- Closes the underside of a robot's front half, and holds up two battery packs that are taken out through it.
- Datum: ground under the rear axle, x forward, z up, in mm.
- Two cross bars, 40 wide at x = 142 and 320, have their undersides at z = 171, with M4 threads at y = ±78.
- The packs, 134 x 88, are centred at x = 231, y = ±78, with their undersides at z = 174. Foam between plate and pack presses with up to 120 N each.
- Wheel motors of radius 43 lie across the robot at x = 400, z = 150.
- Side covers' hems begin at y = ±150. The nose cover ends at z = 182.
- The rear half's guard slides beneath, its top at z = 166, as far forward as x = 314. Run back by its full 180, it ends at x = 134.
- Keep at least 90 above the ground.
- Splash and grit; water must drain. 50 a year.

One sheet can shut the battery bay and dip under the motors. It is 2 mm 5052, laser-cut, bent three times and anodised black.

The flat part lies against both bars. Foam and packs load the middle 134 mm of its 178 mm span with 240 N, which gives 240 x (178 / 4 - 134 / 8) / 197 = 34 MPa. Four M4 button screws hold it, so a pack change means running the guard fully back, which bares the rear two, and undoing only those four. Their heads are 2.2 mm high and clear the sliding guard by 0.8 mm. The guard still laps the plate's rear edge by 12 mm, so the plate is lowered at its front and drawn forward off it.

Ahead of x = 346 the sheet drops into a trough. Its floor passes 2 mm under the motors and stays 103 mm above the ground. The front then slopes up to z = 176, just under the nose cover, so that it glides over an edge that it meets. Two 8 mm holes at the lowest place let water out. The plate is 296 mm wide and keeps 2 mm from the side covers' hems.

The part in build123d (millimetres):

```python
"""Belly plate."""

import functools
from typing import NamedTuple
from build123d import *

SIDES = LEFT, RIGHT = 1, -1
X, Y, Z = Vector(1, 0, 0), Vector(0, 1, 0), Vector(0, 0, 1)
WHEELBASE = 400
THIN_SHEET = 1
SHEET = 2
HEAVY_SHEET = 3
BEND_R = {THIN_SHEET: 1, SHEET: 2, HEAVY_SHEET: 4}
NOSE_HEM = 182
BELLY = 171
BAR_W = 40
NUT_BAR = 142
JACK_BAR = 320
BELLY_HALF = 148
STRAP_Y = 78
GUARD_Z = 104


def facing(at, way, along=None):
    """The place at a point whose z axis points that way."""
    return Plane(at, along, way).location if along else Plane(at, z_dir=way).location


def across(y):
    """The plane for (x, z) outlines at that y; it faces -y."""
    return Plane.XZ.offset(-y)


CLEARANCE = {2.5: 2.9, 2.9: 3.4, 3: 3.4, 4: 4.5, 5: 5.5, 6: 6.6}


class Screws(NamedTuple):
    """Like screws that go in the same way; a seat is the middle of the face that the head bears on."""
    kind: str
    d: float
    length: float
    way: Vector
    seats: list
    grip: float = 0  # from the seat to the far face of the sheet, where that has a clinch nut or stud

    @property
    def name(self):
        lock = ", nylon patch" * (self.kind != "Tapping")  # against shaking loose, DIN 267-28
        return self.kind if self.kind.endswith(("post", "pin", "nut")) else f"{self.kind} screw {'' if self.kind == 'Tapping' else 'M'}{self.d}x{self.length}{lock}"

    def on(self, side):
        return self._replace(seats=[seat for seat in self.seats if Vector(seat).Y * side > 0])

    def far_face(self):
        return [Vector(seat) + self.way * self.grip for seat in self.seats]


BELLY_SCREWS = Screws("Button", 4, 8, Z, [(bar, side * STRAP_Y, BELLY - SHEET) for bar in (NUT_BAR, JACK_BAR) for side in SIDES])
UP = (Align.CENTER, Align.CENTER, Align.MIN)
CUT = Mode.SUBTRACT


def outline(*corners):
    """A flat shape through corners (u, v), or (u, v, radius)."""
    points = [c[:2] for c in corners]
    clockwise = sum(a[0] * b[1] - a[1] * b[0] for a, b in zip(points, points[1:] + points[:1])) < 0
    with BuildSketch() as shape:
        Polygon(*(points[::-1] if clockwise else points), align=None)
        for u, v, radius in (c for c in corners if len(c) > 2):
            fillet(shape.vertices().sort_by_distance((u, v, 0))[0], radius)
    return shape.sketch


def strip(points, thick):
    """The section of a bent sheet whose middle runs through the points; a point's third number is its bend's inner radius, if not the usual one."""
    points = [(Vector(p[:2]), p[2] if len(p) > 2 else BEND_R.get(thick)) for p in points]
    ways = [(b[0] - a[0]).normalized() for a, b in zip(points, points[1:])]
    flanks = {LEFT: [], RIGHT: []}
    for (at, radius), before, after in zip(points, ways[:1] + ways, ways + ways[-1:]):
        mitre, turn = Z.cross(before + after) / (1 + before.dot(after)), before.cross(after).Z
        for side in SIDES:
            corner = at + mitre * (side * thick / 2)
            flanks[side].append((corner.X, corner.Y, radius + thick * (side * turn < 0)) if abs(turn) > 1e-6 else (corner.X, corner.Y))
    return outline(*flanks[LEFT], *flanks[RIGHT][::-1])


def prism(shape, axis, start, end, mode=Mode.ADD):
    """Extrudes a flat shape along X (drawn as y, z), Y (as x, z) or Z (as x, y) from start to end."""
    plane = Plane.YZ.offset(start) if axis is X else across(start) if axis is Y else Plane.XY.offset(start)
    extrude(plane * shape, amount=abs(end - start), dir=axis * (end - start), mode=mode)


def rounds(spots, way, d, length, mode=Mode.ADD):
    """Round bosses, or holes, that start at the spots and run that way."""
    with Locations(*[facing(spot, way) for spot in spots]):
        Cylinder(d / 2, length, align=UP, mode=mode)


def lathe(profile, mode=Mode.ADD):
    """Revolves an outline of (radius, z) about z."""
    revolve(Plane.XZ * outline(*profile), Axis.Z, mode=mode)


@functools.cache
def hole_form(*profile):
    with BuildPart() as form:
        lathe([(0, profile[0][1]), *profile] + [(0, profile[-1][1])] * bool(profile[-1][0]))
    return form.part


def sink(screws, *profile):
    with Locations(*[facing(seat, screws.way) for seat in screws.seats]):
        add(hole_form(*profile), mode=CUT)


def clear_holes(*sets, bore=0):
    """Clearance holes, ISO 273 medium, with countersinks where the heads need them, or counterbores of that diameter."""
    for screws in sets:
        r, head = CLEARANCE[screws.d] / 2, 1.12 * screws.d
        top = [(head + 0.5, -0.5), (r, head - r)] if screws.kind == "Countersunk" else [(bore / 2, -12), (bore / 2, 0), (r, 0)] if bore else [(r, 0)]
        sink(screws, *top, (r, screws.length))


under = BELLY - SHEET / 2
with BuildPart() as plate:
    prism(strip([(NUT_BAR - BAR_W / 2, under), (WHEELBASE - 54, under), (WHEELBASE - 40, GUARD_Z), (WHEELBASE + 36, GUARD_Z), (WHEELBASE + 82, NOSE_HEM - 6)], SHEET), Y, -BELLY_HALF, BELLY_HALF)
    rounds([(WHEELBASE, side * 100, GUARD_Z - SHEET) for side in SIDES], Z, 8, 2 * SHEET, CUT)  # drains
    clear_holes(BELLY_SCREWS)

result = plate.part
```
